- Job: carries the front bearings of a two-shaft gauge movement and can be taken off to assemble it.
- All positions lie on one straight line, measured from the pointer shaft at 0. The sector's arbor is at 29.25 mm; supporting pillars are at -13 and +13 mm.
- Both shafts have 1.96 mm pivots. The pointer shaft runs on through the plate to the dial.
- The pillars end in spigots 2.96 mm in diameter and 0.8 mm long, on 4.5 mm shoulders. M2 screws with 4 mm heads clamp from the front.
- A hairspring turns 2 mm behind the plate's rear face.
- The gears have module 0.3, so the distance between shafts must hold closely.
- Bearing load about 3 N at most, dry running.
- Production: 40,000 a year.

With four holes on one line, the simplest outline is a straight bar with round ends. It is 7.6 mm wide and 49.85 mm long, which leaves 3.8 mm from each end hole's centre to the edge.

The sheet is 1.2 mm 304. That is thicker than the 0.8 mm spigots, so the screws clamp the plate itself. The arbor sits 16.25 mm beyond the nearer pillar, on an overhang. The shafts press sideways on their bearings, so the bar bends edgewise, in its own plane. With 3 N there the bending stress across the pillar's hole, where 4.6 mm of width remains, is 3 × 16.25 / (1.2 × (7.6³ - 3³) / (6 × 7.6)) = 4.5 MPa, which is small.

The bar is pierced and blanked, then bearings and pillar seats are reamed together in one jig, since module 0.3 teeth leave little room for error in shaft distance. Bearing holes of 2.0 mm give 0.04 mm of play. The 3.0 mm pillar seats fit the spigots with the same play, so the plate goes back to its place after removal.

CAD program (build123d, mm):

```python
"""Bridge plate."""

from build123d import *

MODULE = 0.3
PINION_TEETH = 15
SECTOR_TEETH = 180
PLATE_T = 1.2
PLATE_RIM = 3.8
PIVOT_D = 2
SEAT_D = 3
PILLAR_X = 13
CENTRES = MODULE * (PINION_TEETH + SECTOR_TEETH) / 2

with BuildPart() as plate:
    with BuildSketch(), Locations(((CENTRES - PILLAR_X) / 2, 0)):
        SlotCenterToCenter(CENTRES + PILLAR_X, 2 * PLATE_RIM)
    extrude(amount=PLATE_T)
    with Locations((0, 0), (CENTRES, 0)):
        Hole(PIVOT_D / 2)
    with Locations((-PILLAR_X, 0), (PILLAR_X, 0)):
        Hole(SEAT_D / 2)

result = plate.part
```
